We need the pressure tube for a thruster pod on a small underwater vehicle, 400 a year. It keeps a 32 mm motor dry at 150 m (1.5 MPa), in fresh and sea water. Distances are from its aft end.

- Aft, a tail plug enters: 49.4 mm across for 7.5 mm, then 47.9 mm to a depth of 14 mm, with a 1.5 mm O-ring at 10.5 to 12.6 mm. Two M3 screws hold it at 4 mm, 60° to either side of the hull's direction. The O-ring must not touch their holes on its way in.
- In front, a lamp holder bears on the end face at 84 mm. Its 48.9 mm seal land goes 5.5 mm in, followed by an M48 x 1 thread 7.5 to 12 mm in from that face.
- Toward the hull, a 17 mm wide saddle seats 25.6 mm from the axis, and an 8 x 2 mm O-ring in it seals on the tube round each stud. Two 8 mm studs pass at 23 and 64 mm, each pulling 3 kN on a bar inside that is crowned to a 48 mm bore.

The flanges at both ends are 54 mm across.

Pressure and three sealed joints decide this piece. It is turned from thicker 6061-T6 tube to 54 mm outside and 48 mm inside, with metal left for the front thread. Hoop stress is 1.5 x 27 / 3 = 13.5 MPa, far below yield.

The aft mouth is opened to 49.5 mm for 8 mm. The tail's O-ring stands about 48.7 mm across, so it passes the screw holes untouched and is squeezed only in the 48 mm bore beyond. The front has a 49 mm seal bore, 6 mm deep with a lead-in, and the M48 x 1 thread behind it, on the dry side.

A flat is milled 25.6 mm from the axis. It comes out 17.2 mm wide, just enough for the saddle, and leaves 1.6 mm of wall at its thinnest, where saddle and inner bar support it from both sides. The stud holes are 8.2 mm. Black anodising protects the tube from sea water.

The model, in CadQuery:

```python
"""Pod tube. Along Z, with the aft end at Z = -5 and the front end at Z = 79; the flat toward the hull is on +X."""

from math import cos, radians, sin
import cadquery as cq

POD_R = 27
POD_BORE_R = 24
POD_AFT = -5
POD_FORE = 79
POD_SEAL_R = 24.5
POD_SEAL_L = 6
POD_THREAD = 48
POD_MOUTH_R = 24.75
POD_MOUTH_L = 8
POD_SCREW_IN = 4
POD_SCREW_ANGLES = (-60, 60)
POD_FLAT = 25.6
STUD_XS = (18, 59)
STUD_PITCH, STUDS_X = STUD_XS[1] - STUD_XS[0], sum(STUD_XS) / 2
STUD_D = 8


def polar(r, angle):
    return r * cos(radians(angle)), r * sin(radians(angle))


def half_section(*points):
    """The (radius, z) outline of a turned piece."""
    return cq.Workplane("XZ").polyline(points).close()


def radial_planes(x, r, angles):
    return [cq.Plane((*polar(r, a), x), (0, 0, 1), (*polar(1, a), 0)) for a in angles]


rim = [(POD_R - 0.3, 0), (POD_R, 0.3)]
fore = [(POD_THREAD / 2, POD_SEAL_L + 0.5), (POD_SEAL_R, POD_SEAL_L), (POD_SEAL_R, 1.2), (POD_SEAL_R + 0.5, 0), *rim]
aft = [(POD_BORE_R, POD_MOUTH_L + 1.8), (POD_MOUTH_R, POD_MOUTH_L), (POD_MOUTH_R, 0.6), (POD_MOUTH_R + 0.4, 0), *rim]
tube = (
    half_section(*[(r, POD_FORE - z) for r, z in fore], *[(r, POD_AFT + z) for r, z in reversed(aft)])
    .revolve(360, (0, 0, 0), (0, 1, 0))
    .rotate((0, 0, 0), (0, 0, 1), 45)
)
for plane in radial_planes(POD_AFT + POD_SCREW_IN, POD_R, POD_SCREW_ANGLES):
    tube = tube.cut(cq.Workplane(plane).circle(1.6).extrude(4, both=True))

flat = cq.Workplane("YZ", origin=(POD_FLAT, 0, STUDS_X)).slot2D(STUD_PITCH + 20, 20, 90).extrude(5)
studs = (
    cq.Workplane("YZ", origin=(POD_FLAT, 0, 0))
    .pushPoints([(0, x) for x in STUD_XS])
    .circle(STUD_D / 2 + 0.1)
    .extrude(5, both=True)
)
tube = tube.cut(flat).cut(studs)

result = tube
```
